Base of the left length stop on a saw sled; 500 a year. x runs back from the track's front edge, y left from the block's blade end, z up from the track.

- Track: slot mouth 19.2 wide, centred at x 13.5, lips 2.5 thick.
- Clamp: an M6 stud at x 13.5, y 47 pulls up a slide bar that fills the mouth from y 36 to 58.
- Top plate: underside at z 19, 58 long; two M5 screws at x 7 and 22, y 33.5, enter 9.5.
- Arm pivot: M6 screw along y at x 15.5, z 9.5, enters 13.4; an 18 mm flange bears on the end.
- Arm: 2 to 14.8 beyond that end. Raised, it needs a rest; its underside then rises backward at 30°, 9.5 from the pivot's axis.
- A sliding part starts at x 31.

The work pushes the arm left with 100 N, 84 below the track and at x −16.

The push tips the block with 8.4 Nm and twists it with 100 x 29.5 = 3 Nm. The clamp, 47 mm from the blade end, holds the tipping with 180 N. For the twist, a rib runs in the track's mouth: 19 mm wide in 19.2 and 33 long, so its ends see about 90 N. It is 2.3 deep, less than the lips, and stops 0.1 mm short of the slide bar.

The body is 29 x 58 x 19 mm, 2 mm clear of the sliding part. It is milled from 6061-T6 bar and black anodised, since the threads and the rib need solid metal. The M5 threads are 11.5 deep and the M6 thread 15.4, each 2 mm past its screw's tip.

A lug stands 7 mm out of the blade end at x 22.5 to 29, 5 mm of it under the arm. Its top slopes at 30° to meet the raised arm flat, and it clears the pivot's flange.

The part in CadQuery (millimetres):

```python
"""Left block. Here y runs right, against the brief's y: the body lies from y -58 to 0, the lug from 0 to 7."""

from math import cos, radians, sin, tan
import cadquery as cq

LEFT = -1
EDGE = 0.5  # chamfer on the stops' pieces
PITCH = {4: 0.7, 5: 0.8, 6: 1.0}
CLEAR = {3: 3.4, 3.5: 3.9, 4: 4.3, 5: 5.5, 6: 6.6}
SLOT_X = 13.5
STOP_L, STOP_R, SMALL_R = 58, 2, 1
BLOCK_W, BLOCK_H = 29, 19
PLATE_T = 8
PLATE_SCREW, PLATE_SCREW_L, PLATE_SCREW_Y = 5, 12, 33.5
PLATE_SCREW_X = (7, BLOCK_W - 7)
RECESS_DEPTH = 5.5
PLATE_GRIP = PLATE_SCREW_L - PLATE_T + RECESS_DEPTH
CLAMP, CLAMP_Y = 6, 47
BAR_L = 2 * (STOP_L - CLAMP_Y)
RIB_W, RIB_H, RIB_START, RIB_END = 19, 2.3, 3, STOP_L - BAR_L - 0.1  # runs in the track's mouth and keeps the bar square
TAP_PAST, DRILL_PAST = 2, 5  # thread and drilled hole beyond a screw's tip
PIVOT_X, PIVOT_Z = 15.5, 9.5
PIVOT = 6
PIVOT_L = 30
ARM_T = 12.8
FLIP, LUG_X, LUG_L = 150, 22.5, 7
FLANGE_T = 2
SHIM_T = 0.5
WAVE_GAP = 0.8
ARM_FACE = FLANGE_T + ARM_T
SLEEVE_L = ARM_FACE + SHIM_T + WAVE_GAP
PIVOT_GRIP = round(PIVOT_L - SLEEVE_L - SHIM_T, 1)


def tapped_hole(screw, grip):
    """A thread and its drilled hole with its point, down from the origin."""
    thread_r, drill_r = screw / 2, (screw - PITCH[screw]) / 2
    tap, depth = grip + TAP_PAST, grip + DRILL_PAST
    return (
        cq.Workplane("XZ")
        .polyline([
            (0, 0),
            (0, -depth - drill_r * tan(radians(31))),
            (drill_r, -depth),
            (drill_r, -tap),
            (thread_r, -tap),
            (thread_r, 0),
        ])
        .close()
        .revolve(360, (0, 0, 0), (0, 1, 0))
    )


def lug_height(x):
    """The lug's top is the plane of the raised arm's back."""
    return PIVOT_Z + (PIVOT_Z - (x - PIVOT_X) * sin(radians(FLIP))) / cos(radians(FLIP))


hand = LEFT

block = (
    cq.Workplane("XY")
    .center(BLOCK_W / 2, hand * STOP_L / 2)
    .rect(BLOCK_W, STOP_L)
    .extrude(BLOCK_H)
    .edges("|Z").edges("<X or <Y").fillet(STOP_R)
    .faces(">Z").edges().chamfer(EDGE)
)

lug = (
    cq.Workplane("XZ")
    .polyline([(LUG_X, 0), (BLOCK_W, 0), (BLOCK_W, lug_height(BLOCK_W)), (LUG_X, lug_height(LUG_X))])
    .close()
    .extrude(hand * LUG_L)
)

rib = (
    cq.Workplane("XY")
    .center(SLOT_X, hand * (RIB_START + RIB_END) / 2)
    .rect(RIB_W, RIB_END - RIB_START)
    .extrude(-RIB_H)
    .edges("|Z").fillet(SMALL_R)
)

block = (
    block.union(lug)
    .union(rib)
    .faces(">Z").workplane(origin=(SLOT_X, hand * CLAMP_Y, BLOCK_H))
    .hole(CLEAR[CLAMP])
)

for x in PLATE_SCREW_X:
    block = block.cut(tapped_hole(PLATE_SCREW, PLATE_GRIP).translate((x, hand * PLATE_SCREW_Y, BLOCK_H)))

block = block.cut(
    tapped_hole(PIVOT, PIVOT_GRIP)
    .rotate((0, 0, 0), (1, 0, 0), 90 * hand)
    .translate((PIVOT_X, 0, PIVOT_Z))
)

result = block
```
